This part ties one end of a toothed belt to a moving carriage. Datum: x outward from the carriage's middle, z up from the belt wheels' axes, on the belt's centre plane.
- Carriage plate: underside z = 25.7, 6.35 thick. It has a notch 6.35 wide from x = 38.1 to its end at 44.45, with R1.3 corners, and an M3 screw from above at x = 33 that reaches z = 20.65.
- Belt: 6 wide, arrives level from outside, teeth down, its back at z = 6.74.
- Jaw under the belt: its toothed face rises inward at 15° from x = 41.6, z = 6.4 to x = 29.3. Inside that, a boss tops out at z = 12, with a heel at z = 12.4 from x = 23.2 to 24.3. An M3 × 12 screw at x = 26.2 draws it up with 1,000 N.
- Frame slot: 6.5 wide, top at z = 12.7.
- Guide block: reaches x = 22.7.
- Pull: 133 N outward. 400 a year.

The part hangs from the plate, passes through a narrow slot and gives the jaw something to press against. It is milled from 6061-T6: post, body and holes from one side, the foot from the other.

In the slot the foot is 5.6 thick, 0.45 clear a side, up to 0.8 above the frame. Above that it is 6.2, and a 6.2 × 6.1 post keys into the notch. The pull acts 19.3 below the plate and tips the tab about the notch's edge, 5.1 from the screw: 133 × 19.3 / 5.1 ≈ 500 N, well within an M3.

At the nose the belt's pitch line bends 15° on R8, then lies on a ramp parallel to the jaw. A step at x = 29.3 takes the jaw's boss, so the pull does not bend the jaw's screw. That screw's head sits on a ledge at z = 19, which gives it 5 mm of thread in the jaw. The inner end, at x = 23.2, clears the guide by 0.5.

CAD program (build123d, mm):

```python
"""Belt tab. Origin under the carriage's middle, on the belt's centre plane, at the height of the wheels' axes."""

import math
from build123d import *

M3 = 3
M3_CLEAR = 3.4
GRID = 25.4
BODY_H = GRID
TOP = BODY_H / 2
BLOCK_TOP = 13
PLATE_L = 88.9
PLATE_T = 6.35
TAB_SCREW_X = 33
PLATE_Z = TOP + BLOCK_TOP
BELT_PITCH = 2
BELT_BACK = 0.63
BELT_CORD = 0.254
WHEEL_TEETH = 20
PITCH_R = WHEEL_TEETH * BELT_PITCH / (2 * math.pi)
BACK = BELT_BACK - BELT_CORD  # from the pitch line to the belt's back
TAB_T, TAB_R, POST_L, POST_R, POST_EDGE = 6.2, 0.5, 6.1, 1.4, 0.3
TAB_IN, TAB_OUT = 23.2, PLATE_L / 2 - 0.1
TAB_TAP = 7
FOOT_T, FOOT_TOP = 5.6, 13.5
BEND_X = 43.5
BEND_R = 8
RAMP = 15
CLAMP_X, STEP_X, LEDGE_Z, REBATE_Z = 26.2, 29.3, 19, 12.4


def ramp_point(along, out):
    """In a tab's side view: along the ramp from the end of the nose's bend, and out from the belt's pitch line toward its back."""
    return Vector(BEND_X, PITCH_R + BEND_R) + Vector(-along, out - BEND_R).rotate(Axis.Z, -RAMP)


def ramp_z(x, out):
    foot = ramp_point(0, out)
    return foot.Y + (foot.X - x) * math.tan(math.radians(RAMP))


nose = PITCH_R + BACK
with BuildPart() as tab:
    with BuildSketch(Plane.XZ):
        with BuildLine():
            # nose and ramp, the rebate for the jaw and the ledge for its screw
            Polyline((BEND_X, nose), (TAB_OUT, nose), (TAB_OUT, PLATE_Z), (STEP_X, PLATE_Z), (STEP_X, LEDGE_Z), (TAB_IN, LEDGE_Z),
                     (TAB_IN, REBATE_Z), (STEP_X, REBATE_Z), (STEP_X, ramp_z(STEP_X, BACK)), ramp_point(0, BACK))
            RadiusArc(ramp_point(0, BACK), (BEND_X, nose), BACK - BEND_R)
        make_face()
    extrude(amount=TAB_T / 2, both=True)
    # post that keys into the plate's notch
    with BuildSketch(Plane.XY.offset(PLATE_Z)) as post:
        with Locations((TAB_OUT - POST_L / 2, 0)):
            Rectangle(POST_L, TAB_T)
        fillet(post.vertices().group_by(Axis.X)[0], POST_R)
    extrude(amount=PLATE_T)
    # the foot is thinner, to run in the slot's mouth
    with BuildSketch(Plane.YZ.offset(TAB_IN)):
        with Locations((0, FOOT_TOP)):
            Rectangle(TAB_T, FOOT_TOP, align=(Align.CENTER, Align.MAX))
            Rectangle(FOOT_T, FOOT_TOP, align=(Align.CENTER, Align.MAX), mode=Mode.SUBTRACT)
    extrude(amount=TAB_OUT - TAB_IN, mode=Mode.SUBTRACT)
    with BuildSketch(Plane.XY.offset(nose)) as plan:
        with Locations((TAB_IN, 0)):
            Rectangle(TAB_OUT - TAB_IN, TAB_T, align=(Align.MIN, Align.CENTER))
        fillet(plan.vertices().group_by(Axis.X)[-1], TAB_R)
    extrude(amount=PLATE_Z + PLATE_T - nose, mode=Mode.INTERSECT)
    chamfer(tab.faces().sort_by(Axis.Z)[-1].edges(), POST_EDGE)
    with Locations((TAB_SCREW_X, 0, PLATE_Z)):
        Hole(M3 / 2, TAB_TAP)
    with Locations((CLAMP_X, 0, LEDGE_Z)):
        Hole(M3_CLEAR / 2)

result = tab.part
```
